Above the computer in a patrol robot's tower, a shelf has to carry 0.85 kg of small electronic boxes and a fan that blows down through it, with shocks of 5 g from rough ground. From its centre it rests on four M4 spacers at 122 mm to each side and 80 mm to front and rear; the boxes need M4 studs at 11 and 109 mm to each side on lines 57 mm to front and rear, and on the centre line at 78 and 122 mm to the right and 75 and 125 mm to the left, as seen facing forward. The 50 mm fan sits in the middle on four M3 screws 20 mm off both centre lines, the room is 300 x 210 mm, and 150 shelves are needed a year.

The shelf is a lightly loaded plate with many holes, so it is laser-cut and bent from 2.28 mm 5052 sheet. It measures 270 x 190 mm.

At 5 g the boxes weigh 42 N. A flat sheet of this gauge, taken as a beam over the 244 mm between spacers with all the load in the middle, would give about 1 mm. I turn up the front and rear edges to 14 mm, which stiffens that span for two bends. They point upward, so the underside stays flat on its spacers.

The twelve stud holes are 4 mm, for studs pressed in from below, so a box can be changed from above with one hand. The fan blows through a 47 mm opening, and four 4.2 mm holes round it take pressed-in M3 nuts. The spacer holes are 4.5 mm.

CAD program (build123d, mm):

```python
"""Shelf. Forward is -y and right is -x; the origin lies on the underside, 45 mm ahead of the shelf's centre."""

from functools import cache
from build123d import *

SIDES = (-1, 1)
CORNERS = ((1, 1), (-1, 1), (-1, -1), (1, -1))
T15 = 1.52
T19 = 1.9
T23 = 2.28
T30 = 3.04
T48 = 4.76
BEND_R = {T15: 2, T19: 2, T23: 2.5, T30: 4, T48: 6}
CLEAR = {2: 2.4, 3: 3.4, 4: 4.5, 5: 5.5, 6: 6.6, 8: 9}
CLINCH_HOLE = {3: 4.2, 4: 5.4, 5: 6.4}
EAR = 7  # a bought box's fixing holes lie this far beyond its ends
RACK_Y = 45
RACK = (270, 190)
SHELF_POSTS = [(a * 122, RACK_Y + b * 80) for a, b in CORNERS]
SHELF_UNITS = {"Motion controller": ((-60, -12), (84, 60, 28)), "Network switch": ((60, -12), (84, 56, 26)), "Radio": ((-60, 102), (84, 60, 26)),
               "Terminal block": ((60, 102), (84, 44, 22)), "Brake release": ((-100, RACK_Y), (30, 30, 14)), "Service socket": ((100, RACK_Y), (36, 44, 22))}
FAN_BORE = 47
FAN_SCREW = 20


def slab(sketch, low, high, plane=Plane.XY, mode=Mode.ADD, taper=0):
    """Extrudes a sketch between two heights over a plane."""
    extrude(plane.offset(low) * sketch, amount=abs(high - low), dir=plane.z_dir * (1 if high > low else -1), taper=taper, mode=mode)


def polygon(points):
    """A sketch through points (x, y) or (x, y, corner radius)."""
    with BuildSketch() as sketch:
        Polygon(*[p[:2] for p in points], align=None)
        for p in points:
            if len(p) > 2 and p[2]:
                fillet(sketch.vertices().sort_by_distance((*p[:2], 0))[0], p[2])
    return sketch.sketch


def discs(d, places=((0, 0),)):
    with BuildSketch() as sketch:
        with Locations(*places):
            Circle(d / 2)
    return sketch.sketch


def other_side(points, t):
    """The path that lies t to the left of a path of straight runs."""
    points = [Vector(*p[:2]) for p in points]
    lefts = [Vector(a.Y - b.Y, b.X - a.X).normalized() for a, b in zip(points, points[1:])]
    shifts = [lefts[0]] + [(a + b) / (1 + a.dot(b)) for a, b in zip(lefts, lefts[1:])] + [lefts[-1]]
    return [((p + s * t).X, (p + s * t).Y) for p, s in zip(points, shifts)]


def bent(points, t, r=None):
    """The section of a bent sheet: one face runs through points, the metal lies to their left, r is the inside radius."""
    r, far = r or BEND_R[t], other_side(points, t)
    turns = [0] + [(b[0] - a[0]) * (c[1] - b[1]) - (b[1] - a[1]) * (c[0] - b[0]) for a, b, c in zip(points, points[1:], points[2:])] + [0]
    near = [(*p, turn and (r + t if turn > 0 else r)) for p, turn in zip(points, turns)]
    far = [(*p, turn and (r if turn > 0 else r + t)) for p, turn in zip(far, turns)]
    return polygon(near + far[::-1])


def ears(at, size):
    return [(at[0] + s * (size[0] / 2 + EAR), at[1]) for s in SIDES]


def rack_sheet():
    front, rear = RACK_Y - RACK[1] / 2, RACK_Y + RACK[1] / 2
    slab(bent([(front, 14), (front, 0), (rear, 0), (rear, 14)], T23), -RACK[0] / 2, RACK[0] / 2, Plane.YZ)
    slab(discs(CLEAR[4], SHELF_POSTS), 0, T23, mode=Mode.SUBTRACT)


FAN_SCREWS = [(a * FAN_SCREW, b * FAN_SCREW) for a, b in CORNERS]


@cache
def make_shelf():
    with BuildPart() as shelf:
        rack_sheet()
        slab(discs(4, [p for unit in SHELF_UNITS.values() for p in ears(*unit)]), 0, T23, mode=Mode.SUBTRACT)
        for d, places in ((FAN_BORE, [(0, 0)]), (CLINCH_HOLE[3], FAN_SCREWS)):
            slab(Pos(0, RACK_Y) * discs(d, places), 0, T23, mode=Mode.SUBTRACT)
    return shelf.part


result = make_shelf()
```
